Up to 2,500 A of direct current has to pass from a heater supply's cable into a water-cooled electrode under a furnace. From the electrode's axis, the cable's lug is centred 700 mm out and has four M12 screws in a 40 mm square; a 60 mm insulator with an M10 thread hangs from the furnace floor at 370 mm to steady the conductor. The electrode offers a plain copper tail, 54 mm in diameter and bare over 65 mm of its length. Below that, one water hose fitting stands out from its side and another from its foot. The conductor must come off for service and be safe against a dropped tool. The yearly need is 1,200.

Low loss and a large contact decide this piece. Copper flat bar of 80 x 25 mm carries 2,500 / 2,000 = 1.25 A/mm². Over the 700 mm to the lug its resistance is about 6 µΩ, which costs 38 W.

The bar is sawn to 805 mm, bored, drilled and slit. The 54 mm bore touches the electrode over (π × 54 − 3) × 25 = 4,170 mm². A 3 mm slit runs from the bore to the near end, and one M10 screw across it closes the clamp. Loosening it releases the bar's grip, but the bar slides off downward, so the water is shut off and both hose fittings come off the electrode first. The sides of the bore keep 13 mm of copper. The far end is drilled for the four M12 screws, and an 11 mm hole at 370 mm takes the insulator's screw. Epoxy 0.25 mm thick insulates everything but the bore, the clamp screw's thread and seat, and both faces at the lug, where a coat under the screws would creep and slacken the joint. That leaves the clamp screw and the lug with its four screws bare and live, so the epoxy alone does not make the bar safe against a dropped tool. The insulator's screw counts as live too, because its head can cut through the coat as it is tightened. Three silicone covers, 3 mm thick, go on once the screws are tight. A moulded cap is pushed 35 mm over the clamp's end, which stops it 65 − 27 − 35 = 3 mm short of the electrode, and a pocket for the screw's head holds it. It covers both ends of the screw: the M10 x 80 screw ends flush with the bar's other side, where a cap of its own would have nothing to grip. A split boot, strapped shut, covers the lug, its screws and the last 100 mm of the bar, and laps onto the cable's insulation. A small cap is pushed onto the head of the insulator's screw, under the bar. With all three on, no live metal of the bar, the lug or their screws is bare. They come off by hand for service, after the heater supply is switched off and locked. The electrode's two hose fittings and the other 65 − 25 = 40 mm of its bare tail are live too, and its designer is asked to cover them.

The model, in OpenSCAD:

```openscad
// Bus bar. Its slit end is clamped on an electrode; the heater's cable is bolted to the palm, DIN 43673.
// In use a silicone cap covers the clamp's end, a small one the head of the insulator's screw, and a split boot the palm with its lug.

$fn = 96;
eps = 0.01;

CLEAR_10 = 11;    // clearance hole, M10
CLEAR_12 = 13.5;  // clearance hole, M12
POLE_TAIL_D = 54;
BUS_W = 80;
BUS_T = 25;
BUS_ENDS = [-65, 740];
BUS_SLIT = 3;
BUS_CLAMP = [-45, -BUS_W / 2, BUS_T / 2];
BUS_STAY = [370, 0, 0];
BUS_PALM = [for (x = [-20, 20], y = [-20, 20]) [BUS_ENDS[1] - 40 + x, y, 0]];

// A hole up from z = 0, open at its start.
module drill(diameter, depth) {
    translate([0, 0, -eps])
        cylinder(d = diameter, h = depth + eps);
}

difference() {
    translate([BUS_ENDS[0], -BUS_W / 2, 0])
        cube([BUS_ENDS[1] - BUS_ENDS[0], BUS_W, BUS_T]);

    // electrode and slit
    drill(POLE_TAIL_D, BUS_T + eps);
    translate([BUS_ENDS[0] - eps, -BUS_SLIT / 2, -eps])
        cube([-BUS_ENDS[0] + eps, BUS_SLIT, BUS_T + 2 * eps]);

    // clamp screw, across the slit
    translate(BUS_CLAMP)
        rotate([-90, 0, 0]) {
            drill(CLEAR_10, BUS_W - 26);
            drill(10, BUS_W + eps);
        }

    translate(BUS_STAY)
        drill(CLEAR_10, BUS_T + eps);

    for (p = BUS_PALM)
        translate(p)
            drill(CLEAR_12, BUS_T + eps);
}
```
